Design the outer frame for the inspection window in a machine's drive-housing door, 20 a year. The door is painted steel sheet with a flat outer face and an opening of 580 x 720 mm with 50 mm corner radii, behind which a clear pane is already bonded; the frame must cover the border of the opening all round without narrowing the view. It carries no load but its own weight and the jolt of the door shutting, and it meets oil mist and frequent wiping.

The frame only has to trim an opening and stay clean, so it is a flat ring, laser-cut from 3.04 mm aluminium sheet and left bare. Aluminium doesn't rust under oil mist and wiping, which saves painting; a mild steel ring would need it.

Its inner outline repeats the opening, 580 x 720 mm with 50 mm corners, so none of the view is lost. The ring is 25 mm wide. Its outer corners have a radius of 75 mm, which is 50 + 25, so that the width stays the same round the bends.

It is glued to the door, with no holes through the sheet and no screw heads to catch a cloth. The ring offers about 64,800 mm² of bonding face and weighs 64,800 x 3.04 x 2.7/10⁶ = 0.53 kg, so its weight hardly loads the adhesive.

The part in build123d (millimetres):

```python
"""Drive window rim."""

import math
from build123d import *

TREAD = 3.04
ADD, CUT = Mode.ADD, Mode.SUBTRACT
AXES = {"X": Vector(1, 0, 0), "Y": Vector(0, 1, 0), "Z": Vector(0, 0, 1)}


def across(axis, along):
    return {"X": Plane.YZ.offset(along), "Y": Plane.XZ.offset(-along), "Z": Plane.XY.offset(along)}[axis]


def polar(r, angle, about=(0, 0)):
    return about[0] + r * math.cos(math.radians(angle)), about[1] + r * math.sin(math.radians(angle))


def bearing_of(a, b):
    return math.degrees(math.atan2(b[1] - a[1], b[0] - a[0]))


def both(n):
    return -n, n


def oblong(u0, u1, v0, v1, r=0):
    return [(u0, v0, r), (u1, v0, r), (u1, v1, r), (u0, v1, r)]


def path(corners, closed=False):
    """Lines through corners (u, v) or (u, v, radius)."""
    runs = []
    for k, c in enumerate(corners):
        p, r = c[:2], c[2] if len(c) > 2 else 0
        if r:
            back, on = bearing_of(p, corners[k - 1]), bearing_of(p, corners[(k + 1) % len(corners)])
            half = ((on - back + 180) % 360 - 180) / 2
            leg = r / abs(math.tan(math.radians(half)))
            runs.append((polar(leg, back, p), polar(math.hypot(leg, r) - r, back + half, p), polar(leg, on, p)))
        else:
            runs.append((p,))
    with BuildLine() as line:
        for k, run in enumerate(runs):
            if (k or closed) and math.dist(runs[k - 1][-1], run[0]) > 1e-6:
                Line(runs[k - 1][-1], run[0])
            if len(run) == 3:
                ThreePointArc(*run)
    return line.wire()


def raise_face(axis, a, b, face, mode=ADD):
    with BuildSketch(across(axis, min(a, b))) as sketch:
        add(face)
    extrude(sketch.sketch, abs(b - a), dir=AXES[axis], mode=mode)


def prism(axis, a, b, corners, mode=ADD):
    raise_face(axis, a, b, Face(path(corners, True)), mode)


DRIVE_WINDOW = (530, 780, 580, 720)  # middle on its door, width, height
WINDOW_R = 50


def window_rim(w, h, width, t):
    with BuildPart() as rim:
        prism("Y", -t, 0, oblong(*both(w / 2 + width), *both(h / 2 + width), WINDOW_R + width))
        prism("Y", -t, 0, oblong(*both(w / 2), *both(h / 2), WINDOW_R), CUT)
    return rim.part


result = window_rim(*DRIVE_WINDOW[2:], 25, TREAD)
```
